- Job: carry an air cylinder above the top plate of a small forming press, so that its rod reaches the tool at the right height.
- The cylinder's seat must lie 24 mm above the top plate.
- Cylinder: 75 mm square, with M8 threads 14 mm deep at ±30, ±30 mm from its axis. Its 20 mm rod points down through the centre.
- Top plate: 120 x 140 mm, 12 mm thick, with M6 through threads at ±40 mm in width and ±46 mm in depth from the same axis.
- The cylinder pushes the rod down with up to 1,800 N, once a second, and lifts against its seat as hard.
- Once the rod is released from the tool, it must be possible to take the cylinder off together with this piece, while the top plate stays in place.
- Clean workshop air; quantity 60 a year.

The two screw patterns come from opposite sides, so a solid block does the job in two milling set-ups. It is 6061-T6, 100 x 108 x 24 mm, tumbled and anodised.

The cylinder is bolted on first. Its M8 screws enter from below, their heads sunk in 11 mm deep counterbores, which leaves 13 mm of metal under each head.

The block is then screwed down from above with four M6, each carrying 1,800 / 4 = 450 N. These lie in front of and behind the cylinder: their counterbores start 3 mm outside its 75 mm body, so a key reaches them with the cylinder in place. That is why the block is 108 mm deep. They are 9 mm deep, so the heads lie below the seat.

A 26 mm hole lets the 20 mm rod pass with 3 mm all round.

The part in build123d (millimetres):

```python
"""Cylinder riser."""

from build123d import *

UP = (0, 0, 1)
DOWN = (0, 0, -1)
ORIGIN = [(0, 0, 0)]
CUT = Mode.SUBTRACT
CLEAR = {3: 3.4, 4: 4.5, 5: 5.5, 6: 6.6, 8: 9, 10: 11}
COUNTERBORE = {3: 6.5, 4: 8, 5: 9.5, 6: 11, 8: 14.5, 10: 17.5}
SUNK = 0.5  # a cap head lies so far under the face where no counterbore depth is given


def pair(x, y=0, z=0):
    return [(-x, y, z), (x, y, z)]


def four(x, y, z=0):
    return pair(x, -y, z) + pair(x, y, z)


def level(points, z):
    return [(p[0], p[1], z) for p in points]


TAPE_Z = 970
STRIP_T = 0.3
FRAME_Z = 88
FRAME_H = 750
DECK_T = 12
FRAME_TOP = FRAME_Z + FRAME_H
DECK_Z = FRAME_TOP + DECK_T
BASE_T = 16
TOP_T = 12
SIDE_Z = DECK_Z + BASE_T
HEATER_SIDE_H = 186
SIDE_H = 162
PLATEN_T = 15
STROKE = 20
FULL_STROKE = 25
MOULD_H = 17
CYLINDER_Z = SIDE_Z + HEATER_SIDE_H + TOP_T  # height of the cylinder's seat in the machine
RISER_W, RISER_D, RISER_SCREWS = 100, 108, four(40, 46)
RISER_T = CYLINDER_Z - (SIDE_Z + SIDE_H + TOP_T)
ROD_HOLE = 26
FORMER_STACK = PLATEN_T + MOULD_H
OPEN_Z = TAPE_Z + STRIP_T + STROKE
FORMER_CYL = dict(side=75, length=50, bore=63, rod=20, stroke=FULL_STROKE, holes=30, m=8, reach=CYLINDER_Z - OPEN_Z - FORMER_STACK)


def slab(width, depth, z0, z1, r=0, at=ORIGIN, mode=Mode.ADD, plane=Plane.XY):
    """A rectangle with corners of radius r at each point, extruded from z0 to z1."""
    with BuildSketch(plane.offset(z0)) as outline:
        with Locations(*[p[:2] for p in at]):
            RectangleRounded(width, depth, r) if r else Rectangle(width, depth)
    extrude(outline.sketch, z1 - z0, dir=plane.z_dir, mode=mode)


def faces_at(points, out):
    return Locations(*[Plane(Vector(*p), z_dir=out).location for p in points])


def drilled(d, points, out, depth):
    """Holes into the face that looks toward out."""
    with faces_at(points, out):
        Cylinder(d / 2, depth, align=(Align.CENTER, Align.CENTER, Align.MAX), mode=CUT)


def counterbored(m, points, out, through, sink=None):
    drilled(CLEAR[m], points, out, through)
    drilled(COUNTERBORE[m], points, out, sink or m + SUNK)


def cylinder_holes(cylinder, z=0):
    return four(cylinder["holes"], cylinder["holes"], z)


with BuildPart() as p:
    slab(RISER_W, RISER_D, 0, RISER_T, 2)
    drilled(ROD_HOLE, ORIGIN, DOWN, RISER_T)
    counterbored(FORMER_CYL["m"], cylinder_holes(FORMER_CYL), DOWN, RISER_T, 11)
    counterbored(6, level(RISER_SCREWS, RISER_T), UP, RISER_T, 9)

result = p.part
```
